Job: close the bottom of a tubular leg and give its levelling foot a thread. The leg is S235 tube, 50 mm outside and 45 mm inside. Its lower end is the datum.

The foot's M12 x 1.75 stem comes up the middle. With the foot right in, the stem's tip is 37 mm above the datum. The foot must screw out by 25 mm and still fill the whole thread. A thin jam nut, 6 mm high and 18 mm across flats, locks against the underside. The foot's top is 10 mm below the datum and must not touch the nut.

The leg puts 4.2 kN through this part. A ring with a 50.4 mm bore has to pass over it. Please plan for 8,000 a year.

With the foot 25 mm out, the stem's tip is 12 mm above the leg's end. The plug stops at 10 mm, so the thread stays full. Below the end, the nut takes 6 of the 10 mm. A 2 mm rim leaves another 2 mm free. Together that gives 12 mm of thread, one screw diameter.

The leg stands on the rim, so the weld doesn't carry the 4.2 kN alone. The rim is 48 mm across, which covers 1.5 mm of the tube's wall, about 19 MPa, and leaves a 1 mm step for the weld. It also keeps the plug inside the passing ring. The weld bead must be dressed flush with the tube, because the ring clears the tube by only 0.2 mm a side. The 44.6 mm spigot drops into the bore with 0.4 mm of play, helped by a 0.5 mm chamfer.

S235 bar welds well to the leg. Rim, spigot and thread are turned in one chucking, so they run true to each other.

The part in CadQuery (millimetres):

```python
"""Leg plug, spigot up. Z = 0 is the underside of the rim, 2 mm below the leg's lower end."""

import cadquery as cq

EDGE = 0.5  # chamfer of turned edges
M12 = 12
INNER_D = 50
INNER_WALL = 2.5
PLUG_T, PLUG_PLAY, PLUG_RIM_D, PLUG_RIM_T = 12, 0.4, 48, 2
PLUG_D = INNER_D - 2 * INNER_WALL - PLUG_PLAY

plug = (
    cq.Workplane("XY")
    .circle(PLUG_D / 2)
    .extrude(PLUG_T)
    .faces(">Z")
    .edges()
    .chamfer(EDGE)
    .union(cq.Workplane("XY").circle(PLUG_RIM_D / 2).extrude(PLUG_RIM_T))  # the inner leg stands on this rim
    .faces(">Z")
    .workplane(origin=(0, 0, 0))
    .hole(M12)  # tapped for the foot's stem
)

result = plug
```
